A moulded plastic sprocket is clamped to its steel hub by five M6 socket screws on a 50 mm pitch circle, and this part spreads their load over the sprocket's outer face. The hub's 32 mm barrel stands through the middle. Round the seat, the sprocket has a wall of 66.2 mm inside diameter. Its web is 3 mm thick, with steel sleeves of 10 mm outside diameter round the screws, flush with both faces. The joint passes 60 N m in both directions, in wet snow and salt. Production needs 6,000 a year, two for each machine.

Five loose washers would bear only near their screws, and they are slow to fit. One flat ring bears on all five sleeves and on the web between them.

At 25 mm radius, 60 N m is 2,400 N, or 480 N at each screw, which is light for steel. I use 3 mm S235, laser-cut. Tumbling takes off the burrs that would cut into the plastic, and zinc plating protects it from salt.

The outside diameter is 65 mm, which leaves 0.6 mm to the sprocket's wall. The 32.6 mm bore clears the barrel by 0.3 mm all round. The screws have the same play in their holes, so either they or the barrel may place the ring; pushed right over, it still clears the sprocket's wall. The five holes are 6.6 mm; outside them 4.2 mm of metal remains, and the 10 mm screw heads lie fully on the ring.

CAD program (build123d, mm):

```python
"""Sprocket ring."""

from build123d import *

CLEAR = {3: 3.4, 4: 4.5, 5: 5.5, 6: 6.6, 8: 9, 10: 11}  # clearance holes, ISO 273
HUB_D = 32
HUB_FLANGE = 66
HUB_BOLTS = 5
HUB_BOLT_R = 25
HUB_RING_T = 3

with BuildPart() as ring:
    with BuildSketch():
        Circle(HUB_FLANGE / 2 - 0.5)
        Circle(HUB_D / 2 + 0.3, mode=Mode.SUBTRACT)
        with PolarLocations(HUB_BOLT_R, HUB_BOLTS):
            Circle(CLEAR[6] / 2, mode=Mode.SUBTRACT)
    extrude(amount=HUB_RING_T)

result = ring.part
```
